Staff operate a driverless truck at a console on its tower, and this is the housing. Heights count from the floor, depths forward from the front face of the tower post. A flat steel back plate, 3 mm thick, lies on that face and closes the housing from behind; the deck below is at 1354 mm. The housing carries a touch screen with a body of 254 x 208 mm, 38 mm deep, a 296 x 250 mm bezel and four M4 screws at 276 x 130 mm; five push buttons for 22 mm holes; and a key switch of the same size on the left side. A standing user reads it from above. It works indoors from -5 to 45 °C and must come off for repairs. Four ABS rods, 14 mm thick and bonded to the inside of its face, hold it to the back plate with M4 screws from behind: two at a height of 1412 mm, 88.5 mm either side of the middle, and two at 1655 mm, 151 mm either side. Two more rods at 1412 mm, 29.5 mm either side, have no screws and prop the face against a push on the buttons. The quantity is 400 a year.

For 400 a year, a large open box with a thin wall suits vacuum forming over a single tool. ABS forms well and takes knocks. It is open toward the post and, once trimmed, toward the deck, and the walls have 3° of draft so that the shell leaves the tool. The finished wall is 3 mm.

The face leans back 4° toward a user looking down. The shell is 98 mm deep at the foot and about 73 at the top, which still clears the 38 mm screen. It is 380 mm wide at the foot, 352 at the top and 354 mm high. Its lower edge is trimmed 2 mm above the deck, and its rear edge 1 mm short of the post's face.

The screen's cut-out is 256 x 210 mm, 1 mm larger all round than its body, and the bezel hides the edge. The buttons sit in one row below it, 59 mm apart, in 22.5 mm holes. Outer corners are rounded so that the sheet doesn't thin too much there.

CAD program (build123d, mm):

```python
"""Console shell, drawn where it stands on the truck.

z is the height above the floor. The front face of the tower post is at y = -289, and forward is -y.
Many of the constants, places and screws below belong to other parts of the truck and don't shape this one."""

import functools
import math
from build123d import *

UP = (0, 0, 1)
LEFT = (-1, 0, 0)
RIGHT = (1, 0, 0)
FRONT = (0, -1, 0)
REAR = (0, 1, 0)
SIDES = (-1, 1)
BODY_X = 403
BODY_FRONT = -485
CREASE_X = 187
FACET = 10
CORNER_R = 100
SKIRT_T = 5
PANEL_T = 3
SEAM = 2
SKIRT_OUT = SKIRT_T - PANEL_T
SHELL_WALL = 3
DRAFT = 3
BAND_BACK = 44  # the band under the deck stands back from the nose
DECK_TOP = 1354
GRILLE_Y = -281
GRILLE_Z = 1088
GRILLE_SCREWS = 50
INLET_X = -138
INLET_Z = 615
INLET_FAN = (120, 25)
INLET_SCREWS = 105
CHARGE_Y, CHARGE_Z, CHARGE_BLOCK = -256, 490, (166, 110, 15)
BAR_T = 8
BAR_PITCH = 52
BAR_SCREW_PITCH = 45
PILLAR = 45
LUG_T = 3
APRON_T = 6
SCANNER_OUT = 136
SCANNER_W = 60
ROOF_Z = 200
ROOF_T = 6
BRACKET_T = 4
POST_D = 60
POST_Y = -259
POST_FRONT = POST_Y - POST_D / 2
CONSOLE_REAR = POST_FRONT - 1  # the trimmed edge stays clear of the post
CONSOLE_FOOT, CONSOLE_TOP = DECK_TOP + SEAM, 1710
CONSOLE_X, CONSOLE_DEEP, CONSOLE_TILT, CONSOLE_R = (190, 176), 98, 4, 26  # half widths at foot and top, depth at the foot, lean of the face
SCREEN_UP = 211
SCREEN_CUT = (256, 210)
BUTTON_UP, BUTTON_PITCH, BUTTONS, PANEL_HOLE = 42, 59, 5, 22.5  # holes for 22 mm operators, IEC 60947-5-1
BOSS_X = (1.5 * BUTTON_PITCH, 151)
BOSS_Z = (1412, 1655)
HEAD_FOOT = 1835
HEAD_FLOOR, HEAD_FLOOR_T = HEAD_FOOT + 2, 4
HEAD_BLOCK_X = 168
HEAD_BLOCK_Y = (-405, -253)
CAMERA_Y, CAMERA_PLATE = -378, (120, 70, 12)
SPOT_Y = -402
SPOT_Z = 1810
SPOT_W = 24
SPOT_LUG_T = 4
BASE_Z = 25
BASE_T = 25
BASE_TOP = BASE_Z + BASE_T
WALL_REAR, WALL_T = -230, 20  # the bulkhead
WALL_Y = WALL_REAR - WALL_T
LEDGE_Z = 295
LEDGE_T = 25
CROWN_Z, FOOT_T, FOOT_X = 1286, 12, 100  # top plate, and the tower's foot on it
CROWN_TOP = CROWN_Z + WALL_T
SHELF_Z, SHELF_T = 686, 15
CASTOR_X = 293
CASTOR_Y = -338
CASTOR_H = 130
CASTOR_HOLES = (80, 60)
LID_T = 5
FORK_X = 255
FORK_TOP = 86
FORK_H = 60
FORK_LOW = FORK_TOP - FORK_H
LEG_W = 118
LEG_T = 50
LEG_SLOT = 92
BOGIE_Y = 550
BOGIE_Z = FORK_LOW + LEG_T / 2
BOGIE_PIN = 22
LIFT = 1600
STROKE = (LIFT - FORK_TOP) / 2
CHANNEL_D = 100
OUTER_Y = WALL_REAR + CHANNEL_D / 2
EYE_X = 387
EYE_T = 12
EYE_SCREW_Z = (1200, 1240)
EYE_Y = OUTER_Y + (CHANNEL_D + EYE_T) / 2
CARRIAGE_T = 15
CHEEK_X = 290
CHEEK_T = 20
HOOD_Y = (-16, -82)
HOOD_T = 4
PALLET_EYE_Z = 115
RAM_Y, BRIDGE_TOP, BRIDGE_SHOULDER = -140, 295, 120
ROD_D = 40
BASE_H = 45
BASE_SPIGOT = 8
PISTON_H = 50
BARREL_Z = BRIDGE_TOP + BASE_H
PISTON_Z = BARREL_Z + BASE_SPIGOT
GLAND_Z = PISTON_Z + PISTON_H + STROKE
NECK_Z = GLAND_Z + 5
ROD_TOP = 1270
BEAM_X = 130
BEAM_Z = NECK_Z + 5
BEAM_T = 50
SHEAVE_Z = 1297
WIRE_X = -150
DRIVE_Y = -330
WHEEL_D = 230
PLATE_Z = LEDGE_Z + LEDGE_T
PLATE_T = 20
PLATE_TOP = PLATE_Z + PLATE_T
SLEW_D = 210
SLEW_W = 25
SLEW_INNER_PCD = 112
SLEW_OUTER_PCD = 187
SLEW_SEAT = (SLEW_D + 0.05, 2)  # the recess that centres the bearing on motor and pinions
SLEW_Z = PLATE_Z + SLEW_SEAT[1] - SLEW_W
MODULE = 2.5
RING_TEETH = 100
PINION_TEETH = 20
RING_HUB = 25
RING_Z = SLEW_Z - RING_HUB
PINION_X, PINION_Z = MODULE * (RING_TEETH + PINION_TEETH) / 2, RING_Z - 2
MOTOR_H = 210
BRAKE_H = 48.4
BRAKE_PCD = 112
BRAKE_Z = PLATE_TOP + MOTOR_H
BATTERY, BATTERY_X = (520, 185, 310), -60
BATTERY_Z = SHELF_Z + SHELF_T
PACK_X = 302
PACK_Z = 600
TRAY_Z, TRAY, TRAY_OFF = 1150, (700, 250, 6), 15
TRAY_Y = WALL_Y - TRAY_OFF - TRAY[2]
BOARD, BOARD_HOLES, BOARD_X, BOARD_Z, BOARD_OFF = (140, 100, 2), (128, 88), -50, 1090, 10
CLAMP_Y = -178
CLAMP_Z = 480


def tan(degrees):
    return math.tan(math.radians(degrees))


def seat(x, y, z, way=UP):
    """A place on a face, with z pointing out of it."""
    way = Vector(way).normalized()
    side = Vector(REAR if abs(way.X) > 0.9 else RIGHT)
    return Location(Plane((x, y, z), side - way * way.dot(side), way))


def grid(place, dx, dy, z=0):
    return [place * Pos(x, y, z) for x in sorted({-dx / 2, dx / 2}) for y in sorted({-dy / 2, dy / 2})]


def circle(place, d, count, start=0, step=None):
    return [place * Rot(0, 0, start + k * (step or 360 / count)) * Pos(d / 2, 0, 0) for k in range(count)]


def within(place, seats):
    """Seats in the coordinates of the piece that stands at place."""
    return [place.inverse() * s for s in seats]


def sunk(seats, depth):
    return [s * Pos(0, 0, -depth) for s in seats]


def level(z):
    return Plane.XY.offset(z)


def across(y):
    """x and z of the truck; extrudes toward the front."""
    return Plane.XZ.offset(-y)


def console_face(inset=0):
    return Plane((0, CONSOLE_REAR - CONSOLE_DEEP, CONSOLE_FOOT), RIGHT, (0, -1, tan(CONSOLE_TILT))).offset(-inset)


def console_side(y, z):
    taper = (CONSOLE_X[0] - CONSOLE_X[1]) / (CONSOLE_TOP - CONSOLE_FOOT)
    return seat(-CONSOLE_X[0] + taper * (z - CONSOLE_FOOT) + tan(DRAFT) * (CONSOLE_REAR - y), y, z, (-1, -tan(DRAFT), taper))


FLIP = Rot(180, 0, 0)
DRIVE = Pos(0, DRIVE_Y, 0)
AXLE = seat(0, DRIVE_Y, WHEEL_D / 2, RIGHT)
MOTOR, BRAKE = DRIVE * Pos(0, 0, PLATE_TOP), DRIVE * Pos(0, 0, BRAKE_Z)
STEERER, ANGLE_ENCODER = (DRIVE * Pos(s * PINION_X, 0, PLATE_TOP) for s in SIDES)
LID = DRIVE * Pos(0, 0, PLATE_Z - TRAY_OFF)
LID_SEATS = grid(LID * Pos(0, 65) * FLIP, 230, 0)
MESH = Rot(0, 0, 180 / PINION_TEETH)
PINIONS = [DRIVE * Pos(s * PINION_X, 0, PINION_Z) * MESH for s in SIDES]
FORKS = [Pos(s * FORK_X, 0, 0) for s in SIDES]
CASTORS = [Pos(s * CASTOR_X, CASTOR_Y, CASTOR_H) for s in SIDES]
CORNER_X = BODY_X - CORNER_R
CORNER_Y = BODY_FRONT + (BODY_X - CREASE_X) * tan(FACET) + CORNER_R * tan(45 - FACET / 2)
CORNERS = [Pos(s * CORNER_X, CORNER_Y, 0) * Rot(0, 0, s * (45 + FACET / 2)) for s in SIDES]  # -y points out of the corner
SCANNERS = [c * Pos(0, -SCANNER_OUT, 0) for c in CORNERS]
COVER_SEATS = [seat(s * 245, BODY_FRONT + BAND_BACK + (245 - CREASE_X) * tan(FACET), 1263, (s * tan(FACET), -1, 0)) for s in SIDES]
WING_SEATS = [seat(s * (BODY_X + 0.57), -290, 1270, (s, 0, 0)) for s in SIDES]
DECK_SEATS = [seat(s * x, y, DECK_TOP) for s in SIDES for x, y in ((290, -266), (235, -355))]
GRILLES = [seat(s * BODY_X, GRILLE_Y, GRILLE_Z, (s, 0, 0)) for s in SIDES]
CHARGER = seat(-BODY_X, CHARGE_Y, CHARGE_Z, LEFT)
BARS = grid(CHARGER, 0, BAR_PITCH, CHARGE_BLOCK[2])
PILLARS = [b * Pos(-BAR_SCREW_PITCH / 2, 0) for b in BARS]
LUGS = [p * FLIP for p in sunk(PILLARS, PILLAR)]
INLET = seat(INLET_X, WALL_Y, INLET_Z, FRONT)
SCREEN = console_face().location * Pos(0, SCREEN_UP, 0)
BUTTON_SEATS = [console_face().location * Pos((k - (BUTTONS - 1) / 2) * BUTTON_PITCH, BUTTON_UP, 0) for k in range(BUTTONS)]
KEY_SWITCH = console_side(-322, 1400)
CONSOLE_BOSSES = [seat(s * x, POST_FRONT - PANEL_T, z, FRONT) for x, z in zip(BOSS_X, BOSS_Z) for s in SIDES]
HEAD_BOSSES = [Pos(s * HEAD_BLOCK_X, y, HEAD_FLOOR + HEAD_FLOOR_T) * Rot(0, 0, 90 - 90 * s) for s in SIDES for y in HEAD_BLOCK_Y]
CAMERA_BED = Pos(0, CAMERA_Y, HEAD_FLOOR + HEAD_FLOOR_T)
CAMERA = CAMERA_BED * Pos(0, 0, CAMERA_PLATE[2])
SPOT = Pos(0, SPOT_Y, SPOT_Z)
TRAY_SEATS = grid(seat(0, TRAY_Y, TRAY_Z, FRONT), TRAY[0] - 24, TRAY[1] - 24)
BOARD_PLACE = seat(BOARD_X, TRAY_Y - BOARD_OFF, BOARD_Z, FRONT)
HEIGHT_ENCODER = Pos(WIRE_X, RAM_Y, BRIDGE_SHOULDER)
CLAMPS = [seat(BEAM_X, CLAMP_Y, BEAM_Z, RIGHT), seat(CHEEK_X - CHEEK_T, CLAMP_Y, CLAMP_Z, LEFT) * Rot(0, 0, 180)]
EAR, EAR_T, WASHER_T = 14, 4, 1.6
UNITS = {  # bought boxes with two ears: place, width, height, depth, screw size, sockets on the face
    "Traction controller": (seat(-280, WALL_Y, 550, FRONT), 130, 180, 70, 6, 7),
    "Main contactor": (seat(342, WALL_Y, 975, FRONT), 40, 56, 70, 4, 2),
    "Pump contactor": (seat(342, WALL_Y, 912, FRONT), 40, 56, 70, 4, 2),
    "Fuse holder": (seat(262, WALL_Y, 955, FRONT), 40, 90, 40, 4, 2),
    "Computer": (seat(-225, TRAY_Y, 1190, FRONT), 180, 130, 70, 4, 7),
    "Converter": (seat(-225, TRAY_Y, 1070, FRONT), 150, 70, 40, 4, 6),
    "Safety controller": (seat(232, TRAY_Y, 1205, FRONT), 171, 90, 50, 4, 18),
    "Steering controller": (seat(250, TRAY_Y, 1095, FRONT), 130, 90, 45, 4, 8),
    "Branch fuse holder": (seat(95, TRAY_Y, 1134, FRONT), 100, 44, 30, 4, 5),
    "Radio": (seat(100, TRAY_Y, 1070, FRONT), 100, 70, 30, 4, 3),
    "Carriage node": (seat(190, HOOD_Y[0] - HOOD_T, 620, FRONT), 130, 60, 20, 4, 4),
    "Pallet sensor": (seat(0, -CARRIAGE_T, PALLET_EYE_Z, FRONT), 100, 60, 40, 4, 0),
}


def ear_seats(*names):
    return [s for place, w, h, *_ in map(UNITS.get, names) for s in grid(place, w + EAR, h - 20 if h > 70 else 0, EAR_T)]


ON_WALL = ["Main contactor", "Pump contactor", "Fuse holder"]
ON_TRAY = ["Computer", "Converter", "Safety controller", "Steering controller", "Branch fuse holder", "Radio"]
CAP, BUTTON, SUNK, GRUB, HEX = "ISO4762", "ISO7380", "ISO10642", "ISO4026", "ISO4017"
SCREWS = {  # standard, size, length, seats
    "Castor screw": (CAP, 8, 16, [s for c in CASTORS for s in grid(c * FLIP, *CASTOR_HOLES, 6)]),
    "Bogie set screw": (GRUB, 6, 12, [f * seat((LEG_W + LEG_SLOT) / 4, BOGIE_Y, BOGIE_Z + BOGIE_PIN / 2 + 12) for f in FORKS]),
    "Drive plate screw": (CAP, 12, 40, [MOTOR * Pos(s * 226, y, 0) for s in SIDES for y in (-55, 0, 55)]),
    "Slewing screw": (CAP, 8, 30, circle(DRIVE * Pos(0, 0, SLEW_Z + 8.6) * FLIP, SLEW_OUTER_PCD, 12, 15)),
    "Guard screw": (BUTTON, 6, 12, sunk(LID_SEATS, -LID_T)),
    "Ring gear screw": (CAP, 8, 30, circle(DRIVE * Pos(0, 0, RING_Z + 10) * FLIP, SLEW_INNER_PCD, 12)),
    "Gearbox screw": (CAP, 10, 30, circle(DRIVE * Pos(0, 0, RING_Z - 12) * FLIP, 214, 6, 70, 44)),
    "Wheel screw": (CAP, 10, 30, circle(AXLE * Pos(0, 0, 6) * FLIP, 76, 5)),
    "Motor screw": (CAP, 8, 25, circle(MOTOR * Pos(0, 0, 12), 182, 6)),
    "Brake screw": (CAP, 6, 60, circle(BRAKE * Pos(0, 0, BRAKE_H), BRAKE_PCD, 3, 90)),
    "Motor encoder screw": (CAP, 4, 10, grid(BRAKE, 72, 0, BRAKE_H + 3)),
    "Flange screw": (CAP, 6, 25, [s for unit in (STEERER, ANGLE_ENCODER) for s in grid(unit, 70, 84, 10)]),
    "Pinion screw": (CAP, 6, 16, [p * Pos(0, 0, -2) * FLIP for p in PINIONS]),
    "Anchor beam screw": (CAP, 12, 40, [seat(x, WALL_Y, BEAM_Z + BEAM_T / 2, FRONT) for x in (-105, -48, -16, 16, 48, 105)]),
    "Crosshead set screw": (GRUB, 8, 10, [seat(0, RAM_Y + ROD_D / 2 + 10, ROD_TOP - 8, REAR), seat(0, RAM_Y + 22.5, SHEAVE_Z, REAR)]),
    "Height encoder screw": (CAP, 4, 10, grid(HEIGHT_ENCODER, 72, 0, EAR_T)),
    "Power pack screw": (CAP, 8, 20, grid(seat(PACK_X - 12, WALL_Y - 8, PACK_Z + 32, FRONT), 156, 44)),
    "Battery screw": (CAP, 8, 20, grid(seat(BATTERY_X, WALL_Y - EAR_T, BATTERY_Z + 110, FRONT), BATTERY[0] + 30, 140)),
    "Controller screw": (CAP, 6, 16, ear_seats("Traction controller")),
    "Contactor screw": (CAP, 4, 10, ear_seats(*ON_WALL)),
    "Unit screw": (CAP, 4, 10, ear_seats(*ON_TRAY)),
    "Node screw": (CAP, 4, 8, ear_seats("Carriage node")),
    "Pallet sensor screw": (CAP, 4, 10, ear_seats("Pallet sensor")),
    "Clamp screw": (CAP, 4, 12, [s for c in CLAMPS for s in grid(c * Pos(0, 35), 17, 0, EAR_T)]),
    "Inlet fan screw": (CAP, 4, 35, grid(INLET, INLET_SCREWS, INLET_SCREWS, INLET_FAN[1])),
    "Eye screw": (CAP, 8, 20, [seat(s * EYE_X, EYE_Y + EYE_T / 2, z, REAR) for s in SIDES for z in EYE_SCREW_Z]),
    "Tray screw": (BUTTON, 6, 12, TRAY_SEATS),
    "Board screw": (CAP, 3, 6, grid(BOARD_PLACE, *BOARD_HOLES, BOARD[2])),
    "Tower screw": (CAP, 10, 30, grid(Pos(0, -290, CROWN_TOP + FOOT_T), 2 * FOOT_X - 36, 48)),
    "Console screw": (BUTTON, 4, 10, [b * FLIP for b in sunk(CONSOLE_BOSSES, PANEL_T)]),
    "Screen screw": (BUTTON, 4, 10, grid(SCREEN * FLIP, 276, 130, SHELL_WALL)),
    "Head screw": (BUTTON, 4, 10, [b * FLIP for b in sunk(HEAD_BOSSES, HEAD_FLOOR_T)]),
    "Camera plate screw": (CAP, 4, 16, grid(CAMERA, 104, 50)),
    "Camera screw": (CAP, 4, 10, grid(CAMERA, 72, 0, EAR_T)),
    "Spot screw": (BUTTON, 6, 12, [SPOT * seat(s * (SPOT_W / 2 + SPOT_LUG_T), 0, 0, (s, 0, 0)) for s in SIDES]),
    "Skirt screw": (BUTTON, 8, 16, [seat(s * 157, BODY_FRONT - SKIRT_OUT, z, FRONT) for s in SIDES for z in (78, 170)]
                    + [seat(s * (BODY_X + SKIRT_OUT), OUTER_Y, z, (s, 0, 0)) for s in SIDES for z in (98, 201)]),
    "Roof screw": (BUTTON, 4, 10, [s for place in SCANNERS for s in grid(place, 0, 30, ROOF_Z + ROOF_T)]),
    "Scanner screw": (BUTTON, 4, 10, [place * seat(s * (SCANNER_W / 2 + BRACKET_T), y, 158, (s, 0, 0)) for place in SCANNERS for s in SIDES for y in (-15, 15)]),
    "Bumper screw": (BUTTON, 8, 20, [seat(s * x, y, BASE_TOP + APRON_T) for s in SIDES for x, y in ((210, -497), (419, -350), (419, -255))]),
    "Panel screw": (BUTTON, 6, 12, [seat(s * BODY_X, -305, z, (s, 0, 0)) for s in SIDES for z in (275, 665, 1150)]),
    "Grille screw": (BUTTON, 4, 10, [s for g in GRILLES for s in grid(g, GRILLE_SCREWS, GRILLE_SCREWS)]),
    "Charge block screw": (CAP, 4, 16, grid(CHARGER, 104, 0, 7)),
    "Contact screw": (SUNK, 6, 20, [b * Pos(x, 0, BAR_T) for b in BARS for x in (-BAR_SCREW_PITCH, 0, BAR_SCREW_PITCH)]),
    "Terminal screw": (HEX, 8, 16, sunk(LUGS, -LUG_T - 2)),
    "Cover screw": (BUTTON, 6, 12, sunk(COVER_SEATS + WING_SEATS, -WASHER_T)),
    "Deck screw": (BUTTON, 6, 12, sunk(DECK_SEATS, -WASHER_T)),
}
CLEARANCE = {3: 3.4, 4: 4.5, 6: 6.6, 8: 9, 10: 11, 12: 13.5}


def holes(places, d, depth):
    with Locations(*places):
        Hole(d / 2, depth)


def cleared(name, place=Pos(), d=None):
    _, size, length, places = SCREWS[name]
    holes(within(place, places), d or CLEARANCE[size], length)


def mirrored(*half):
    """The corners of a symmetric outline, from those of its right half."""
    return [*half, *((-x, y) for x, y in reversed(half) if x)]


def console_outline(inset, foot):
    x0, x1 = CONSOLE_X
    x0 += (CONSOLE_FOOT - foot) * (x0 - x1) / (CONSOLE_TOP - CONSOLE_FOOT)
    with BuildSketch(mode=Mode.PRIVATE) as outline:
        Polygon(*mirrored((x0 - inset, foot), (x1 - inset, CONSOLE_TOP - inset)), align=None)
        fillet(outline.vertices().group_by(Axis.Y)[-1], CONSOLE_R - inset)
    return outline.sketch


@functools.cache
def console_body(inset=0):
    with BuildPart() as body:
        with BuildSketch(across(CONSOLE_REAR)):
            add(console_outline(inset, CONSOLE_FOOT - 30))
        extrude(amount=CONSOLE_DEEP + 10, taper=DRAFT)
        split(bisect_by=console_face(inset), keep=Keep.BOTTOM)
        fillet(body.faces().sort_by(Axis.Y)[0].edges().sort_by(Axis.Z)[1:], 14 - inset)
    return body.part


with BuildPart() as shell:
    add(console_body())
    add(console_body(SHELL_WALL), mode=Mode.SUBTRACT)
    split(bisect_by=level(CONSOLE_FOOT))
    with BuildSketch(Plane(SCREEN)):
        RectangleRounded(*SCREEN_CUT, 6)
    extrude(amount=5, both=True, mode=Mode.SUBTRACT)
    holes([*BUTTON_SEATS, KEY_SWITCH], PANEL_HOLE, 5)
    cleared("Screen screw")

result = shell.part
```
